Behind the front panel of a bag carrier, the bare solder tags of a 7.4 V power switch lie in a recess, and a cloth school bag rests against that same surface. This part closes the recess. The recess is 20 mm high and reaches 18 mm inward from a cheek that stands square to the panel; the switch body stands 0.5 mm out of the cheek within the recess and rises past the panel's surface, while the tags stay just below the surface. The bag only leans and rubs, indoors. One a year will do.

The cover has to insulate, lie flat under a bag and come off again if the switch fails. A small rectangle of 3 mm foam board, cut by laser and glued on, does all three. The foam is an insulator, so the tags can come close to it safely.

It measures 26 × 36 mm. That laps the recess by 8 mm above and below and by 9 mm at the inner end, enough for a bead of glue on three sides.

The fourth side faces the cheek. There the switch body stands out by 0.5 mm and rises into the cover's own layer, so the cover stops 1 mm short of the cheek. Run right up to it, it would sit on the switch and not lie flat. The corners are rounded to 3 mm so that they don't catch the cloth.

CAD program (CadQuery, mm):

```python
"""Switch cover. x runs across the panel from its middle, with the cheek at x = 110, and y runs up the panel from its foot. The face at z = 3 is glued on; the one at z = 0 meets the bag."""

import math
import cadquery as cq

THIN_FOAM = 3
PLATE_T = 3  # acrylic
WALL_T = 2  # acrylic
PLAY = 0.5  # the cut's scatter and the sheet's
WHEEL_D = 65
GEARBOX_W = 22.5
AXLE_Z = WHEEL_D / 2
ROOM_H = 40
BOX_Z = AXLE_Z + GEARBOX_W / 2
DECK_Z = BOX_Z + PLATE_T
LID_Z = DECK_Z + ROOM_H
CRADLE_Z = LID_Z + WALL_T
SWITCH_UP = 68
PANEL_W = 220
PANEL_Z = 78
LEAN = 6
SWITCH_ROOM = (36, 20)
COVER_LAP = 8
COS = math.cos(math.radians(LEAN))
SWITCH_V = (CRADLE_Z + SWITCH_UP - PANEL_Z) / COS
COVER_X = PANEL_W / 2 - 2 * PLAY  # the cover ends short of the cheek
COVER_W = SWITCH_ROOM[0] / 2 + COVER_LAP

result = (
    cq.Workplane("XY")
    .center(COVER_X - COVER_W / 2, SWITCH_V)
    .rect(COVER_W, SWITCH_ROOM[1] + 2 * COVER_LAP)
    .extrude(THIN_FOAM)
    .edges("|Z")
    .fillet(3)
)
```
